This deck closes a 500 m underwater vehicle's frame below, adds lift and carries equipment. The bow is heavier, so lift less astern.

Datum: centre, ground level; x forward, mm. All screws M6.

- Rail above: axis z 66, tube 22; sides y ±310, ends x ±392 swept 12°, corners R80.
- Lugs, z 28: y ±314 at x 0, ±236; x ±394.
- Pedestals, z 55: (200, ±195), (−228, ±172); three screws, circle 50, the first 35° off forward, inboard at the bow, outboard astern.
- Pod stands, z 75: (±110, ±72). Payload, 10 kg, z 75: (0 and 80, ±100).
- Tether stands, z 55: (−352 and −284, ±43). Sonar bracket, z 55: (317, ±200), (350, ±36).
- Runners 460 × 36 × 10 below: y 0, ±282; screws x ±70, ±213.
- Ballast plates below, 3 thick: screws (−280 and 60, ±95 and ±195). Astern, up to two deep, they span y ±46 to ±244 and reach from x −197 aft to 16 short of the rail's axis; amidships the same plates lie 340 further forward.
- Side plates, z 31: x ±37, ±191.
- Landing: 3.5 kN.
- 20 yearly.

Rigid closed-cell foam gives deck and lift in one piece, and at 20 a year it is routed from an 80 mm slab, underside first. It is then sealed and painted. The foam must be PVC of 500 m grade, 300 kg/m³, because at that depth the sea presses on it with 5 MPa, which crushes common foam.

The foam runs from z 3 to 55, so it fits under the rail and only the runners touch the ground. If one runner takes the whole landing, 3.5 kN over about 16,000 mm² is 0.2 MPa. A raised island lifts the middle to z 75 for pod and payload. The sides stop 1.6 mm short of the lugs, which leaves room for shims.

Astern it is hollowed from below, leaving 12 mm (32 under the island), because lift there would tip the heavy bow further down. A rib and a pad stay solid for the screws, and 10 mm holes vent the hollows. Channels 9 mm deep between the runners, up to z 12, keep the midship ballast plates off the ground.

Foam holds no thread, so every screw gets a 14 mm hole for a bonded insert.

CAD program (CadQuery, mm):

```python
"""Lower plate."""

from math import cos, radians, sin, tan
import cadquery as cq

TUBE = 22
RAIL_Y, RAIL_APEX, RAIL_SWEEP, RAIL_BEND = 310, 392, 12, 80
Z_LOW = 66
SKIN = 4  # the lugs' inner faces stand this far outside the rails' centre line, the lower plate a shim's thickness less
LUG_X = 236
LUG_Z = 28
SHIM_T = 1.6
NOSE_X = RAIL_APEX - RAIL_BEND * (1 / cos(radians(RAIL_SWEEP)) - 1) + SKIN
SIDE_Y = RAIL_Y + SKIN
WAY_R = 11
INSERT_D = 14
INSERT_L = 22
TRIM_HOLES = 154
TRIM_LOW = (114, 31)
PLATE_T, PLATE_EDGE = Z_LOW - TUBE / 2, 8
PLATE_Z, PLATE_SKIN = 3, SKIN - SHIM_T  # the foam's underside stands clear of the ground
SKID_Y = (-282, 0, 282)
SKID_SIZE = (460, 36, 10)
SKID_SCREWS = (-213, -70, 70, 213)
CHANNEL_Y, CHANNEL_H = (30, 258), 12  # the relief between the middle runner and the outer ones: from y to y, and its roof's z
ISLAND, ISLAND_H, ISLAND_BEVEL, ISLAND_R = [(200, 60), (130, 130)], 20, 8, 25
WEIGHT_X = -197
WEIGHT_Y = (46, 244)
WEIGHT_RIM = 16
WEIGHT_R = 12
WEIGHT_SCREWS, POCKET_Z = [(-280, 95), (-280, 195)], 26
BALLAST_SHIFT = 340
HOLLOW_Y, HOLLOW_X, HOLLOW_RIB, HOLLOW_PAD, DECK_T = 62, -40, (-298, -262), (-185, 128), 12  # the stern is hollowed from below, but for a rib and a pad for its inserts
HOLLOW_VENTS, HOLLOW_VENT_D = [(-312, 215), (-150, 215)], 10
PAYLOAD_X, PAYLOAD_SCREWS = 40, (80, 200)
LOWER_TOE = 35
PEDESTALS = [(200, 195), (-228, 172)]
FOOT_PCD = 50
STAND_X = (-110, 110)
STAND_SCREWS = 144
TETHER_STAND_X = (-352, -284)
TETHER_STAND_SCREWS = 86
BRACKET_SCREWS = [(317, 200), (350, 36)]
SIDES = (-1, 1)  # starboard, port


def polar(r, angle):
    return r * cos(radians(angle)), r * sin(radians(angle))


def up(x, y, z):
    return cq.Location((x, y, z))


def down(x, y, z):
    return cq.Location((x, y, z), (1, 0, 0), 180)


def sideways(x, y, z):
    """The place whose z axis points outward to port or starboard."""
    return cq.Location((x, y, z), (1, 0, 0), -90 if y > 0 else 90)


def endways(x, y, z):
    """The place whose z axis points outward to the bow or the stern."""
    return cq.Location((x, y, z), (0, 1, 0), 90 if x > 0 else -90)


def both_sides(points):
    return [*points, *[(-x, y) for x, y in reversed(points)]]


def block(points, r, z, height):
    """An upright block through the points, its corners rounded."""
    return cq.Workplane("XY", origin=(0, 0, z)).polyline(points).close().extrude(height).edges("|Z").fillet(r)


def plan(grow):
    """The rails' centre line, grown outward."""
    apex = RAIL_APEX + grow / cos(radians(RAIL_SWEEP))
    corner = apex - (RAIL_Y + grow) * tan(radians(RAIL_SWEEP))
    return both_sides([(corner, -RAIL_Y - grow), (apex, 0), (corner, RAIL_Y + grow)])


def astern(rim, y):
    """The point at y on a line that follows the stern's sweep, rim ahead of the rail."""
    return rim - RAIL_APEX + abs(y) * tan(radians(RAIL_SWEEP)), y


CORNERS = [(a, b) for a in (1, -1) for b in SIDES]  # bow starboard, bow port, stern starboard, stern port
TRIM_SCREWS = [sideways(a * TRIM_LOW[0] + s * TRIM_HOLES / 2, b * (RAIL_Y + PLATE_SKIN), TRIM_LOW[1]) for a, b in CORNERS for s in SIDES]
SHIMS = [
    *[sideways(x, s * (SIDE_Y - SHIM_T), LUG_Z) for s in SIDES for x in (-LUG_X, 0, LUG_X)],
    *[endways(s * (NOSE_X - SHIM_T), 0, LUG_Z) for s in SIDES],
]
FEET = [cq.Location((x, s * y, PLATE_T), (0, 0, 1), -s * LOWER_TOE * (1 if x > 0 else -1)) for x, y in PEDESTALS for s in SIDES]
FOOT_SCREWS = [up(*polar(FOOT_PCD / 2, 120 * k), 0) for k in range(3)]
STAND_BOLTS = [up(x, s * STAND_SCREWS / 2, PLATE_T + ISLAND_H) for x in STAND_X for s in SIDES]
BRACKET_BOLTS = [up(x, s * y, PLATE_T) for x, y in BRACKET_SCREWS for s in SIDES]
TETHER_BOLTS = [up(x, s * TETHER_STAND_SCREWS / 2, PLATE_T) for x in TETHER_STAND_X for s in SIDES]
WEIGHT_BOLTS = [down(x, s * y, POCKET_Z) for s in SIDES for x, y in WEIGHT_SCREWS]
BALLAST_BOLTS = [down(x + BALLAST_SHIFT, s * y, CHANNEL_H) for s in SIDES for x, y in WEIGHT_SCREWS]
SKID_BOLTS = [down(x, y, SKID_SIZE[2]) for y in SKID_Y for x in SKID_SCREWS]
PAYLOAD_BOLTS = [up(PAYLOAD_X + a * PAYLOAD_SCREWS[0] / 2, b * PAYLOAD_SCREWS[1] / 2, PLATE_T + ISLAND_H) for a, b in CORNERS]
PLATE_INSERTS = [*[foot * p for foot in FEET for p in FOOT_SCREWS], *STAND_BOLTS, *TETHER_BOLTS, *BRACKET_BOLTS, *WEIGHT_BOLTS, *BALLAST_BOLTS, *SKID_BOLTS, *PAYLOAD_BOLTS, *SHIMS,
                 *TRIM_SCREWS]


def island():
    return both_sides([(x, -y) for x, y in reversed(ISLAND)] + ISLAND)


def weight_outline(side=1, grow=0):
    """Its after edge follows the stern's sweep."""
    inner, outer = WEIGHT_Y[0] - grow, WEIGHT_Y[1] + grow
    after = [astern(WEIGHT_RIM - grow, y) for y in (outer, inner)]
    return [(x, side * y) for x, y in ((WEIGHT_X + grow, inner), (WEIGHT_X + grow, outer), *after)]


def plate_hollows(side):
    """They take the lift out of the stern, which would else need ballast against the heavy bow. Each vents through the deck."""
    inner, outer, (aft, fore), (pad_x, pad_y) = HOLLOW_Y, WEIGHT_Y[1], HOLLOW_RIB, HOLLOW_PAD
    behind = [(aft, inner), (aft, outer), astern(WEIGHT_RIM, outer), astern(WEIGHT_RIM, inner)]
    ahead = [(HOLLOW_X, inner), (HOLLOW_X, outer), (pad_x, outer), (pad_x, pad_y), (fore, pad_y), (fore, inner)]
    return [[(x, side * y) for x, y in corners] for corners in (behind, ahead)]


inner, outer = CHANNEL_Y
plate = block(plan(PLATE_SKIN), RAIL_BEND + PLATE_SKIN, PLATE_Z, PLATE_T - PLATE_Z).faces("<Z").edges().fillet(PLATE_EDGE)
plate = plate.union(block(island(), ISLAND_R, PLATE_T, ISLAND_H).faces(">Z").edges().chamfer(ISLAND_BEVEL))

for s in SIDES:
    channel = (
        cq.Workplane("YZ")
        .polyline([(s * inner, 0), (s * outer, 0), (s * (outer - CHANNEL_H), CHANNEL_H), (s * (inner + CHANNEL_H), CHANNEL_H)])
        .close()
        .extrude(RAIL_APEX + 10, both=True)
    )
    plate = plate.cut(channel)
    plate = plate.cut(block(weight_outline(s, 1), WEIGHT_R + 1, 0, POCKET_Z))
    for hollow in plate_hollows(s):
        plate = plate.cut(block(hollow, WAY_R, 0, PLATE_T - DECK_T))
    vents = (
        cq.Workplane("XY", origin=(0, 0, PLATE_T))
        .pushPoints([(x, s * y) for x, y in HOLLOW_VENTS])
        .circle(HOLLOW_VENT_D / 2)
        .extrude(-DECK_T)
    )
    plate = plate.cut(vents)

skid_beds = (
    cq.Workplane("XY")
    .pushPoints([(0, y) for y in SKID_Y])
    .slot2D(SKID_SIZE[0] + 1, SKID_SIZE[1] + 1)
    .extrude(SKID_SIZE[2])
)
plate = plate.cut(skid_beds)

# a blind hole with the drill's point
drill = (
    cq.Workplane("XZ")
    .polyline([(0, 1), (INSERT_D / 2, 1), (INSERT_D / 2, -INSERT_L), (0, -INSERT_L - INSERT_D / 2 / tan(radians(59)))])
    .close()
    .revolve(360, (0, 0, 0), (0, 1, 0))
    .val()
)
plate = plate.cut(cq.Workplane("XY").pushPoints(PLATE_INSERTS).eachpoint(lambda place: drill.moved(place)))

result = plate
```
